- Function: braces a corner leg of a welded steel pedestal under a robot arm, between the leg's wall and its foot.
- Datum: the foot's upper face and the wall's outer face.
- The foot reaches 93 out from the wall.
- The wall is 10 thick. An arch cut in it leaves only 22 mm of wall at the corner, up to 188 above the foot.
- The pedestal's top plate ends flush with the wall. Its upper face, at 310, is ground after the pedestal is joined.
- A nut is tightened on the foot, 43 out from the wall and 43 to the side.
- Load: a crash at the end of the arm's turn pushes each foot sideways with 1,250 N in each wall's direction.
- People walk past it. 2,400 a year are needed.

The weak place is the leg beside the arch, where only 22 mm of wall is left. The brace has to stiffen it over that whole height.

It is 10 mm S235, laser-cut and welded to wall and foot. It is 91 wide at the bottom, just inside the foot's edge, and keeps that width up to 108. From there it slopes to a 3 mm tip. At the arch's crown it is still 55 wide. Taken alone, it sees 1,250 × 188 / (10 × 55² / 6) = 47 N/mm² there.

It ends at 305, which is 5 below the top face, so the grinding wheel passes over it.

The outer and the sloping edge are ground off 0.5 mm on both sides, since shins and hands meet them. The edges against wall and foot stay square for the weld.

CAD program (build123d, mm):

```python
"""Gusset, drawn lying flat: x runs out from the wall's outer face, y up from the foot's upper face."""

from build123d import *

PLATE_BEVEL = 0.5
PLATE_T = 10
GUSSET_W, GUSSET_H, GUSSET_KNEE, GUSSET_TIP = 91, 305, 108, 3


def section(points, plane=Plane.XZ):
    """A closed outline through points, on a plane."""
    with BuildSketch(plane) as outline:
        with BuildLine():
            Polyline(*points, close=True)
        make_face()
    return outline.sketch


def gusset_blank():
    with BuildPart() as blank:
        extrude(section([(0, 0), (GUSSET_W, 0), (GUSSET_W, GUSSET_KNEE), (GUSSET_TIP, GUSSET_H), (0, GUSSET_H)], Plane.XY), PLATE_T)
    return blank.part


with BuildPart() as gusset:
    add(gusset_blank())
    chamfer(gusset.edges().filter_by(Plane.XY).filter_by(lambda e: e.center().X > GUSSET_TIP and e.center().Y > 1), PLATE_BEVEL)

result = gusset.part
```
